Under a folded steel tray hangs a cross beam that carries the load rails. I need the piece between them that takes the beam's pull out to the tray's upright walls, because the tray's thin floor can't.

The tray is 470 mm wide outside, with bends of 11 mm outside radius at its lower edges. Its underside is flat there: 5 mm plate all across, 110 mm wide in the middle part. From the tray's centreline and the beam's, M8 bolts come down at ±145 mm (20 mm to one side) and ±162 mm (20 mm to the other). With the load off centre, the bolts at one end pull down with 2.5 kN and those at the other with 0.3 kN. Every millimetre of thickness lowers the beam. Painted, indoors. 80 a year.

The pull has to reach the walls, so the strap spans the full 470 mm and ends under the bends. Their radius leaves a groove there, which takes the weld across each end. The long edges are welded to the tray's floor as well. A width of 100 mm leaves 5 mm of the 110 mm floor plate showing on each side for that fillet.

Thickness comes from bending. The more heavily loaded wall carries 2.1 kN, 82 mm from the bolts' mean line. Across one 9 mm hole, 8 mm plate has 91 × 8² / 6 = 970 mm³, so the strap alone would see 178 MPa, below the 235 MPa yield of S235. Welded to the 5 mm floor it works as 13 mm of steel, at about 67 MPa.

It is a flat laser-cut plate with four holes.

The part in CadQuery (millimetres):

```python
"""Cross strap. Welded along both edges to the tray's floor, and across its ends in the groove of each bend.
Origin in a lower corner: the beam's centreline lies at x = 50, the tray's at y = 235."""

import cadquery as cq

SIDES = (-1, 1)
CLEARANCE = {3: 3.4, 4: 4.5, 5: 5.5, 6: 6.6, 8: 9, 10: 11, 12: 13.5}
TRAY_W = 470
STRAP_W, STRAP_T = 100, 8
PROFILE = 40
CROSS_BOLTS = [(side * x, side_y * y) for side_y in SIDES for side, x, y in ((-1, PROFILE / 2, 145), (1, PROFILE / 2, 162))]
length = STRAP_W
width = TRAY_W
thickness = STRAP_T
holes = [(STRAP_W / 2 + x, TRAY_W / 2 + y) for x, y in CROSS_BOLTS]

result = (
    cq.Workplane("XY")
    .rect(length, width, centered=False)
    .pushPoints(holes)
    .circle(CLEARANCE[8] / 2)
    .extrude(thickness)
)
```
